Thirteen of these, evenly spaced round the shaft, pass current from two brushes to a spinning winding. That makes 130,000 a year. Axial positions run rearward from the rear face of the plastic disc that is moulded round them.
- Brushes: 4.2 mm wide round the track, running from 2.1 to 9.1 mm on a 14 mm diameter, each pressed on with 1.2 N.
- Winding: two wire loops, 2.7 mm wide together, soldered on the disc's face 10.4 mm from the axis.
- Disc: can hold the segment under a collar 1.6 mm high and in a core round the shaft.
- Shaft: 7 mm across, to stay insulated.
- Outer limit: 13 mm from the axis.
- Current: 7 A lasting, 57 A for 50 ms.
- 8,000 rpm at up to 150 °C. No edge may lift into the brushes.

An L joins the two places that need copper: a bar along the shaft for the brush, and a leg on the disc's face for the solder. At 130,000 a year a progressive die stamps and bends it from 0.8 mm strip; copper suits both the current and the solder.

The bar is 2.7 mm wide. On a 14 mm track the pitch is 3.38 mm, which leaves about 0.67 mm between neighbours. It runs straight to 9.8 mm, past the brush's end at 9.1 mm. The leg widens to 3.6 mm under the 2.7 mm of wire loops and ends 12.2 mm from the axis.

The collar holds the bar's root, but a free tip could lift when hot. So the tip narrows to 1.4 mm and folds back inwards as a claw with a 2 mm leg, which the core buries, 0.65 mm clear of the shaft. The track is turned to 14 mm after moulding, which makes the flat strip round and leaves 0.75 mm at its middle.

The part in CadQuery (millimetres):

```python
"""Commutator segment. An L of copper: the bar lies along the shaft, the riser on the disc. The disc's collar holds the bar's root, and a claw its tip."""

import cadquery as cq

CUP_BORE = 26.8
TAP_R = 10.4
DISC_D = CUP_BORE - 0.04
DISC_COLLAR = 1.6
CORE_END = 11.8
TRACK_D, BAR_WIDTH, BAR_END = 14, 2.7, 9.8
STRIP, STRIP_BEND = 0.8, 0.8  # the strip's thickness, and the radius inside the L's bend
BAR_R = TRACK_D / 2 + 0.05 - STRIP  # the bar's inner face; the track is cut from its outer one
CLAW_WIDTH, CLAW_BEND, CLAW_LENGTH = 1.4, 0.65, 2  # the bar's tip is folded back into the core
RISER_FLARE, RISER_END, RISER_WIDTH = 8.2, 12.2, 3.6


def half_section(*corners):
    """The section of a round piece, from its corners as (diameter, z)."""
    return cq.Workplane("XZ").polyline([(d / 2, z) for d, z in corners]).close()


turned = True

outside, fold = BAR_R + STRIP, BAR_R - CLAW_BEND
segment = (
    cq.Workplane("XZ")
    .polyline([(BAR_R, -STRIP), (RISER_END, -STRIP), (RISER_END, 0), (outside, 0), (outside, BAR_END), (BAR_R, BAR_END)])
    .close()
    .extrude(RISER_WIDTH, both=True)
    .edges("|Y").edges(cq.selectors.NearestToPointSelector((BAR_R, 0, -STRIP)))
    .fillet(STRIP_BEND + STRIP)
    .edges("|Y").edges(cq.selectors.NearestToPointSelector((outside, 0, 0)))
    .fillet(STRIP_BEND)
)
outline = (
    cq.Workplane("XY")
    .polyline([(0, 0), (0, BAR_WIDTH / 2), (RISER_FLARE, BAR_WIDTH / 2), (TAP_R, RISER_WIDTH / 2), (RISER_END, RISER_WIDTH / 2), (RISER_END, 0)])
    .mirrorX()
    .extrude(BAR_END, both=True)
)
claw = (
    cq.Workplane("XZ")
    .moveTo(fold + CLAW_BEND + STRIP, BAR_END)
    .threePointArc((fold, BAR_END + CLAW_BEND + STRIP), (fold - CLAW_BEND - STRIP, BAR_END))
    .lineTo(fold - CLAW_BEND - STRIP, BAR_END - CLAW_LENGTH)
    .lineTo(fold - CLAW_BEND, BAR_END - CLAW_LENGTH)
    .lineTo(fold - CLAW_BEND, BAR_END)
    .threePointArc((fold, BAR_END + CLAW_BEND), (fold + CLAW_BEND, BAR_END))
    .close()
    .extrude(CLAW_WIDTH / 2, both=True)
)
segment = segment.intersect(outline, clean=True).union(claw)
if turned:
    segment = segment.cut(
        half_section((TRACK_D, DISC_COLLAR), (DISC_D, DISC_COLLAR), (DISC_D, CORE_END), (TRACK_D, CORE_END))
        .revolve(360, (0, 0, 0), (0, 1, 0))
    )

result = segment
```
